The shaft joins a drone motor's spinning bell to its bearings. Heights are from the lower face of the lower bearing.

Two 6901 bearings, 12 mm bore and 6 mm wide, stand at 0 and 20.5 mm; their inner rings must slide on. A wave spring pushes the bell away from the upper bearing with 30 N. The bell has a 12 mm bore from 28 to 37 mm, and above that a recess 16.2 mm wide and 2 mm deep. The propeller hub sits on the bell's top at 39 mm and is centred by its 8 mm bore, 10 mm deep. A lid closes the space at -4 mm.

The propeller pulls upward with up to 140 N, and the shaft turns at up to 4,400 rpm. Its torque goes from hub to bell through screws, not through this part. Damp, dusty air with pesticide. Yearly need: 4,000.

With no torque to carry, the shaft has to centre three things on one axis and hold 140 N of pull plus the spring's 30 N.

It is stainless 303, which stands the damp and turns well. The journal is turned to 11.99 mm, so both bearings slide on. The bell's seat is 12.03 mm, a press fit. A head, 16 mm across and 2 mm thick, fills the bell's recess, so the bell can't pull off upward even if the press fit slips. Above it a 7.95 mm pilot, 4 mm high, centres the hub.

Under the lower bearing a groove takes a standard 12 mm circlip, which carries the pull. The groove's shoulder has about 9 mm², so 170 N makes 19 MPa. The shaft ends at -3 mm, 1 mm clear of the lid.

Journal, press seat and groove are turned in one chucking, which keeps them true to each other.

CAD program (CadQuery, mm):

```python
"""Motor shaft. The lower face of the lower bearing, the brief's zero, is at z = 42 here."""

import cadquery as cq

PRESS = 0.03
BASE_Z = 38
BASE_TOP = 43
TOWER_TOP = 70
BEARING_W = 6
SHAFT_D = 12
PRELOAD_GAP = 1.5  # for the wave spring over the upper bearing
BEARING_Z = (BASE_TOP - 1, TOWER_TOP - PRELOAD_GAP - BEARING_W)
BELL_TOP = 81
SHAFT_HEAD = 16
HEAD_T = 2
PILOT_D = 8

SHAFT_END, SHAFT_TOP, JOURNAL_D = BASE_Z + 1, BELL_TOP + 4, SHAFT_D - 0.01  # g5: it slides into both bearings
CIRCLIP_D = 11.5
CIRCLIP_GROOVE = 1.1
GROOVE_TOP = BEARING_Z[0]
SHAFT_LOWER = [(SHAFT_D / 2 - 0.5, SHAFT_END), (JOURNAL_D / 2, SHAFT_END + 0.8), (JOURNAL_D / 2, TOWER_TOP - 0.5), ((SHAFT_D + PRESS) / 2, TOWER_TOP),
               ((SHAFT_D + PRESS) / 2, BELL_TOP - HEAD_T), (SHAFT_HEAD / 2, BELL_TOP - HEAD_T)]
SHAFT_UPPER = [(PILOT_D / 2 - 0.5, SHAFT_TOP), (PILOT_D / 2 - 0.025, SHAFT_TOP - 0.5), (PILOT_D / 2 - 0.025, BELL_TOP), (SHAFT_HEAD / 2, BELL_TOP)]

shaft = (
    cq.Workplane("XZ")
    .polyline([(0, SHAFT_END)] + SHAFT_LOWER + SHAFT_UPPER[::-1] + [(0, SHAFT_TOP)])
    .close()
    .revolve(360, (0, 0, 0), (0, 1, 0))
)
groove = (
    cq.Workplane("XY", origin=(0, 0, GROOVE_TOP - CIRCLIP_GROOVE))
    .circle(SHAFT_D)
    .circle(CIRCLIP_D / 2)
    .extrude(CIRCLIP_GROOVE)
)

result = shaft.cut(groove)
```
